The top cover of a delivery robot (3,000 a year) closes two shells along a plane that crosses the body's axis 27 mm above the head plate and falls 2.5 degrees to the front; in plan the shells form a circle of radius 221 and, at the back, a display housing 312 wide that reaches y = -228. It carries a touch screen centred at (0, 25), with a 180 × 115 cover glass over a 166 × 101 body 15 deep, and a removable 2 mm sheet held by 8 × 3 mm magnets at (±165, 85) and (±110, -185) that must come off by hand. The head plate has M4 threads at (±125, ±115), and guests lean on the screen with 200 N.

A guest's weight should pass straight down to the head plate, not through a thin cover into the shells.

- **Props:** four hollow posts close round the screen and four screw wells further out stand on the plate. On the four props alone, 200 N give about 0.5 MPa.
- **Process:** one ABS moulding with 3 mm walls, gated at its front edge and painted.
- **Draft:** posts and wells are upright and have 1 degree. The magnet pockets stand square to the sloping top, so they get 3.5 degrees to release in the same direction. The screen opening stands square to the top too, and without draft its back edge would hook by 0.13 mm over the 3 mm wall. So it also has 3.5 degrees all round, widening upward, which leaves the back edge 1 degree to the draw and takes 0.2 mm off the bonding rim.
- **Screen:** the opening is 167 × 102 at the wall's underside and 0.4 mm more at the top, which leaves a rim of about 6.3 mm under the glass for bonding.
- **Screws:** they sit at the bottom of the wells, hidden by the loose sheet.
- **Scoop:** a 28 mm hollow, 4.5 deep, at the rim beside one magnet lets a fingertip under the sheet.

The model, in CadQuery:

```python
"""Lid. z counts from the floor, so the head plate's top is at z = 907; +y is the front."""

import math
import cadquery as cq

BOND = 0.05  # glue line
CLEAR = {3: 3.4, 4: 4.5, 5: 5.5}  # clearance holes, ISO 273 medium
DRAFT = 1
SEAM = 0.4
TAB_T = 2.5
LID_Z, LID_SLOPE, LID_R, LID_H, LID_WALL, LID_EDGE = 934, 2.5, 222, 8, 3, 4.5
MAGNET_D, MAGNET_H = 8, 3  # four pairs hold the insert over the lid screws
SCOOP_D, SCOOP_DEEP, SCOOP_BEARING, SCOOP_INSET = 28, 4.5, 27, 6  # a fingertip gets under the insert beside a magnet
SCREEN_W = 180
SCREEN_L = 115
SCREEN_Y = 25
SCREEN_RIM = 7
FRAME_W = 312
FRAME_Y = -228
FRAME_EDGE = 5
CUP_D = 15
PLATE_T = 5
HEAD_Z = 902
HEAD_TOP = HEAD_Z + PLATE_T


def polar(radius, bearing):
    return radius * math.cos(math.radians(bearing)), radius * math.sin(math.radians(bearing))


def pair(x, y):
    return [(-x, y), (x, y)]


def grid(pitch_x, pitch_y, centre=(0, 0)):
    return [(centre[0] + i * pitch_x / 2, centre[1] + j * pitch_y / 2) for j in (-1, 1) for i in (-1, 1)]


def tan(degrees):
    return math.tan(math.radians(degrees))


LID_CUPS, LID_PROPS, LID_MAGNETS = grid(250, 230), grid(100, 140, (0, SCREEN_Y)), pair(165, 85) + pair(110, -185)
LID_PLANE = cq.Plane(
    origin=(0, 0, LID_Z),
    xDir=(1, 0, 0),
    normal=(0, math.sin(math.radians(LID_SLOPE)), math.cos(math.radians(LID_SLOPE))),
)


def peg(origin, direction, diameter, length, draft):
    """A round post from the origin along the direction, which widens by the draft."""
    return cq.Solid.makeCone(diameter / 2, diameter / 2 + length * tan(draft), length, cq.Vector(origin), cq.Vector(direction))


def tab_holes(points, z, diameter=CLEAR[4]):
    return cq.Workplane("XY", origin=(0, 0, z - 1)).pushPoints(points).circle(diameter / 2).extrude(TAB_T + 2)


def lid_outline(inset):
    """The head in plan: round, with the top of the display frame."""
    radius = LID_R - inset
    side = FRAME_W / 2 + 1 - inset
    back = FRAME_Y + inset
    neck = 4 + inset  # fillet between the round and the frame
    corner = max(FRAME_EDGE + 2 - inset, 3)
    neck_y = -math.sqrt((radius + neck) ** 2 - (side + neck) ** 2)
    round_x = (side + neck) * radius / (radius + neck)
    round_y = neck_y * radius / (radius + neck)
    return (
        cq.Workplane(LID_PLANE)
        .workplane(offset=SEAM)
        .moveTo(corner - side, back)
        .lineTo(side - corner, back)
        .tangentArcPoint((side, back + corner), relative=False)
        .lineTo(side, neck_y)
        .tangentArcPoint((round_x, round_y), relative=False)
        .threePointArc((0, radius), (-round_x, round_y))
        .tangentArcPoint((-side, neck_y), relative=False)
        .lineTo(-side, back + corner)
        .tangentArcPoint((corner - side, back), relative=False)
        .close()
    )


def lid_body(depth=0):
    return (
        lid_outline(depth)
        .extrude(LID_H - SEAM - depth, taper=DRAFT * 5)
        .faces(cq.selectors.DirectionMinMaxSelector(LID_PLANE.zDir, True))
        .edges()
        .fillet(LID_EDGE - depth)
    )


def lid_cups(depth=0):
    """Under the top insert: screw wells and props round the screen, which stand on the head plate, and pockets for the magnets."""
    wells = [peg((x, y, HEAD_TOP + depth), (0, 0, 1), CUP_D - 2 * depth, 80, DRAFT) for x, y in LID_CUPS + LID_PROPS]
    seat_z = LID_H - 2 * (MAGNET_H + BOND)
    pockets = [
        peg(
            LID_PLANE.toWorldCoords((x, y, seat_z + depth - TAB_T)),
            LID_PLANE.zDir,
            MAGNET_D + 0.2 + 2 * (TAB_T - depth),
            12,
            LID_SLOPE + DRAFT,
        )
        for x, y in LID_MAGNETS
    ]
    return cq.Workplane(obj=cq.Compound.makeCompound(wells + pockets))


def lid_scoop(depth=0):
    x, y = polar(LID_R - SCOOP_INSET, SCOOP_BEARING)
    floor = LID_PLANE.toWorldCoords((x, y, LID_H - SCOOP_DEEP - TAB_T + depth))
    return cq.Workplane(obj=peg(floor, LID_PLANE.zDir, SCOOP_D + 2 * (TAB_T - depth), 12, 10))


scoop = lid_scoop().intersect(lid_body(1))

above = cq.Workplane(LID_PLANE).workplane(offset=LID_H - 1).rect(2 * LID_R, 2 * LID_R).extrude(80)
cups = lid_cups().cut(above)

grow = 2 * (LID_WALL + 1) * tan(LID_SLOPE + DRAFT)  # the screen opening widens upward from the wall's underside, to release like the magnet pockets
opening = (
    cq.Workplane(LID_PLANE)
    .workplane(offset=LID_H + 1)
    .center(0, SCREEN_Y)
    .placeSketch(
        cq.Sketch()
        .rect(SCREEN_W - 2 * SCREEN_RIM + 1 + grow, SCREEN_L - 2 * SCREEN_RIM + 1 + grow)
        .vertices()
        .fillet(2)
        .reset()
    )
    .extrude(-LID_H, taper=LID_SLOPE + DRAFT)
)

lid = (
    lid_body()
    .cut(lid_body(LID_WALL))
    .union(cups)
    .union(scoop)
    .cut(lid_scoop(TAB_T))
    .cut(lid_cups(TAB_T))
    .cut(tab_holes(LID_CUPS, HEAD_TOP))
    .cut(opening)
)

result = lid
```
